A pallet-following vehicle is steered by a wheel that rolls along the pallet. This arm joins that wheel to the steering plate. Positions are from the steering axis, wheels straight ahead.

- The plate's top is level. It has M10 threads at 170, 210 and 250 mm along a line pointing 45 degrees between forward and the load's side.
- The wheel's axis stands 244 mm forward and 701 mm toward the load, in a steel block 40 mm square and 60 high, centred 15 mm above the plate's top. The arm meets the block on a face square to a line that points 11 degrees rearward of straight out.
- Steering swings 60 degrees each way. The body's front wall starts 164 mm behind the axis and reaches 360 mm toward the load.
- Free height: from 55 mm below to 60 mm above the plate's top, but only to 46 mm above it within 120 mm of the axis, where a fixed switch hangs down.
- Loads: 140 N at the wheel, and 3.5 kN sideways from a rubber buffer 300 mm along the first line, which stops the steering when it swings freely to full lock toward the load.

200 a year.

A straight bar from axis to wheel would be shortest, but at full lock toward the load it would run into the body's front wall. So the arm first goes out along the plate's line, then bends 56 degrees at 450 mm and passes round the corner of the body.

It is one length of box tube, 40 wide and 30 high with a 3 mm wall, bent once at 150 mm radius. A welded mitre would put a joint at the knee and need a jig.

The buffer sets the section. Its 3.5 kN at 300 mm brakes the swing with 1,050 N m, and most of what swings is the wheel and its block, 742 mm from the axis. Taken as all of it, they pull on with 1,050 / 0.742 = 1,415 N. That acts 472 mm beyond the buffer, which is 668 N m. With the rounded corners taken out, the tube's section modulus there is about 3,600 mm³, so the stress is about 185 MPa. At the last screw the buffer's force works against the wheel's and leaves 556 N m; with the hole taken out too, 3,500 mm³ gives about 160 MPa. S235 yields at 235 MPa, so the arm holds, with about a quarter to spare for misuse.

The three holes are 15.5 mm, wide enough for steel sleeves round the screws, because bare tube would be crushed when they are tightened. The outer end is cut square for welding to the block.

The model, in build123d:

```python
"""Feeler arm. Origin on the steering axis at the tube's mid-height, 15 mm above the plate's top; +x along the plate's line of threads, +z up."""

from functools import cache
from math import cos, radians, sin
from build123d import *

X, Y, Z = Vector(1, 0, 0), Vector(0, 1, 0), Vector(0, 0, 1)


def polar(radius, angle, centre=(0, 0)):
    return centre[0] + radius * cos(radians(angle)), centre[1] + radius * sin(radians(angle))


def grid(first, second):
    return [(a, b) for a in first for b in second]


ARM_W = 40
ARM_H = 30
ARM_START = 60
ARM_KNEE = 450
ARM_BEND = 56
ARM_LEG = 370
ARM_R = 150
ARM_BOLTS = (170, 210, 250)
SLEEVE_D = 15
TUBING_WALL = 3


def across(x):
    """Sketch plane in y and z; it faces +x."""
    return Plane.YZ.offset(x)


def put(point, way=Z):
    """Places a piece at a point with its z along a way."""
    way = Vector(way).normalized()
    return Plane(point, x_dir=Y if abs(way.X) > 0.9 else X, z_dir=way).location


def at_z(points, z):
    return [(x, y, z) for x, y in points]


def rounds(d, points, way, length, mode=Mode.ADD):
    with Locations(*[put(p, way) for p in points]):
        Cylinder(d / 2, length, align=(Align.CENTER, Align.CENTER, Align.MIN), mode=mode)


def holes(d, points, way, depth):
    rounds(d, points, way, depth, Mode.SUBTRACT)


def bent(corners, radius):
    with BuildLine() as path:
        FilletPolyline(*corners, radius=radius)
    return path.line


def box_section(size, wall, plane):
    with BuildSketch(plane) as sketch:
        RectangleRounded(*size, 2 * wall)
        RectangleRounded(size[0] - 2 * wall, size[1] - 2 * wall, wall, mode=Mode.SUBTRACT)
    return sketch.sketch


ARM_LINE = [(ARM_START, 0, 0), (ARM_KNEE, 0, 0), (*polar(ARM_LEG, -ARM_BEND, (ARM_KNEE, 0)), 0)]


@cache
def make_feeler_arm():
    path = bent(ARM_LINE, ARM_R)
    with BuildPart() as part:
        sweep(box_section((ARM_W, ARM_H), TUBING_WALL, across(ARM_START)), path)
        holes(SLEEVE_D + 0.5, at_z(grid(ARM_BOLTS, [0]), -ARM_H / 2), Z, ARM_H)
    return part.part


result = make_feeler_arm()
```
